This is the knuckle of a folding receiver mast on a drone: below it a hinge, above it a 4 mm rod, and round it a locking sleeve. Heights are from the deck, with the mast upright.

The hinge is a fork with a 3.2 mm slot, floor at 7 mm and top at 13.5 mm, with a 2.5 mm pin at 10.5 mm. The fork rises from a boss 14 mm across and 7 mm high, and the knuckle must swing 90° both ways over it.

The sleeve has an M10 × 1.25 thread from 7 to 26 mm, then a 6.4 mm bore from 28 to 34 mm. It must climb 11.25 mm without leaving its thread, and screw right off for repair.

The rod is bonded in for good. A 10 N side knock can come at 167 mm, which pulls on the pin with about 230 N. 3,000 a year.

Most of this piece is round about one axis, so it is turned from 6061-T6 bar; the tongue's flats are milled and the pin hole drilled, and it is anodised.

The tongue is 3 mm thick and 6.9 mm wide, with a round end that clears the slot's floor by 0.05 mm. Beside the 2.6 mm pin hole, about 12 mm² is left, so 230 N gives 19 MPa.

The M10 thread runs from 18 to 24 mm. Its start is 7.5 mm from the pin, so when folded it lies just outside the boss's 7 mm radius. With the sleeve raised 11.25 mm, about 5 mm of thread still engages.

Above it a 6.2 mm neck passes through the sleeve's bore and ends at 34 mm. A 4.1 mm hole, 14 mm deep, leaves a thin glue gap round the rod. At the neck's foot the knock gives 10 × 143 / 18.9 = 76 MPa.

CAD program (CadQuery, mm):

```python
"""Mast post. The knuckle: a round-ended tongue for the fork, the sleeve's thread, and a neck for the rod."""

import cadquery as cq

LEAD_IN = 0.3
FOOT_H = 7
MOUNT_H = 34
TONGUE_T = 3
PIVOT_Z = 10.5
PIN_D = 2.5
PIVOT_PLAY = 0.1
TONGUE_R = PIVOT_Z - FOOT_H - PIVOT_PLAY / 2
MAST_THREAD, MAST_PITCH, POST_THREAD = 10, 1.25, (18, 24)
POST_NECK_D = 6.2
MAST_SOCKET = 14
ROD_HOLE = 4.1


def turned(profile):
    """A solid of revolution about z from (radius, z) corners."""
    return cq.Workplane("XZ").polyline(profile).close().revolve(360, (0, 0, 0), (0, 1, 0))


r, neck, hole, c = MAST_THREAD / 2, POST_NECK_D / 2, ROD_HOLE / 2, MAST_PITCH / 2
(low, high), floor = POST_THREAD, MOUNT_H - MAST_SOCKET

pivot = (0, 0, PIVOT_Z)
pin = cq.Workplane("XZ", origin=pivot).circle((PIN_D + PIVOT_PLAY) / 2).extrude(MAST_THREAD / 2, both=True)
tongue = (
    cq.Workplane("XY", origin=pivot)
    .circle(TONGUE_R)
    .extrude(low - PIVOT_Z)
    .union(cq.Workplane("XY", origin=pivot).sphere(TONGUE_R))
    .cut(pin)
    .intersect(cq.Workplane("XY").box(MAST_THREAD, TONGUE_T, low, centered=(True, True, False)))
)
post = tongue.union(
    turned([(0, low), (r, low), (r, high - c), (r - c, high), (neck, high), (neck, MOUNT_H - LEAD_IN), (neck - LEAD_IN, MOUNT_H), (hole, MOUNT_H), (hole, floor), (0, floor)])
)

result = post
```
